Where a horizontal brace meets a sloping leg of a drone's landing gear, two shells close round both tubes. This job is one of the shells.

Put the origin where the tube axes cross, x up the leg, and z out of the joint on your shell's side. The leg is a 20 mm tube that runs right through. The brace is a 14 mm tube that leaves at 68.4° from +x, toward −y. It starts 15.1 mm from the origin. An M4 bolt passes through both shells and the leg at the origin. A 3 mm rivet passes through shells and brace 25.1 mm out along the brace. The other shell meets yours at z = 0.

A hard landing puts an estimated 600 N along the brace. Mud, sun and fertiliser get everywhere. 80,000 of this hand are needed a year.

The shell has two half-round troughs that meet at 68.4°, moulded in 30% glass-filled nylon. Split through both axes, it leaves the mould with no slides, and the tubes are simply laid in.

The wall is 3 mm round the leg and 2.5 mm round the brace. The brace's seat is 20 mm long with the rivet in its middle. If the rivet carried all 600 N, this shell would take half: 300 / (3 × 2.5) = 40 MPa of bearing, before the grip of the troughs helps.

The shell stops 0.2 mm short of the middle plane. The two shells therefore never touch, and the bolt's force goes into gripping the leg, the rivet's into gripping the brace. A round boss, 9.6 mm across at its top, gives the bolt's head a flat seat. Between leg and brace the passage narrows to 12.4 mm, which leaves a small step for the brace's end.

The model, in CadQuery:

```python
"""Brace clamp B."""

import math
import cadquery as cq

X = cq.Vector(1, 0, 0)
Z = cq.Vector(0, 0, 1)


def sin(angle):
    return math.sin(math.radians(angle))


def cos(angle):
    return math.cos(math.radians(angle))


def tan(angle):
    return math.tan(math.radians(angle))


FRAME_Z = 444
RAIL_Y = 136
BELLY_T = 2.5
LEG_D = 20
BRACE_D = 14
LEG_TOP, LEG_FOOT = cq.Vector(168, RAIL_Y, FRAME_Z - BELLY_T), cq.Vector(344, 256, 13.5)
LEG_UP = (LEG_TOP - LEG_FOOT).normalized()
LEG_ANGLE = math.degrees(LEG_UP.getAngle(X * -1))
FOOT_WALL = 3
CLAMP_PLAY = 0.2
TEE_WALL, TEE_SEAT, TEE_FLOOR = 2.5, 20, 1.5


def tee_floor(through):
    """How near the end of the branching tube comes to the axis of the through tube."""
    return through / 2 + TEE_FLOOR


BRACE_START = (tee_floor(LEG_D) + BRACE_D / 2 * cos(LEG_ANGLE)) / sin(LEG_ANGLE)


def rod(along, start, end, d):
    """A plain round that lies in the parting plane."""
    return cq.Workplane(cq.Plane(along * start, Z, along)).circle(d / 2).extrude(end - start)


def lying_round(along, start, end, d):
    """A round body that lies in the parting plane; its ends lean in by the draft."""
    lean = d * tan(1.5)
    wedge = (
        cq.Workplane(cq.Plane((0, 0, 0), along, along.cross(Z)))
        .polyline([(start, 0), (start + lean, d), (end - lean, d), (end, 0), (end - lean, -d), (start + lean, -d)])
        .close()
        .extrude(d, both=True)
    )
    return rod(along, start - 1, end + 1, d).intersect(wedge)


def make_brace_clamp_a():
    """Half of the clamp that joins a brace to a leg."""
    along, outside = cq.Vector(cos(LEG_ANGLE), sin(LEG_ANGLE), 0), LEG_D + 2 * FOOT_WALL
    height = outside / 2 + 0.5
    part = (
        lying_round(X, -15, 21, outside)
        .union(lying_round(along, 0, BRACE_START + TEE_SEAT, BRACE_D + 2 * TEE_WALL))
        .union(cq.Workplane(obj=cq.Solid.makeCone(11 / 2, 11 / 2 - height * tan(3), height)))
        .cut(rod(X, -16, 22, LEG_D))
        .cut(rod(along, BRACE_START, BRACE_START + TEE_SEAT + 1, BRACE_D))
        .cut(rod(along, 0, BRACE_START, BRACE_D - 1.6))
    )
    for at, d in ((0, 4.4), (BRACE_START + TEE_SEAT / 2, 3.1)):
        part = part.cut(cq.Workplane("XY", origin=(along * at).toTuple()).circle(d / 2).extrude(outside))
    upper = cq.Workplane("XY", origin=(0, 0, CLAMP_PLAY)).rect(200, 200).extrude(50)
    return part.intersect(upper)


result = make_brace_clamp_a().mirror("XZ")
```
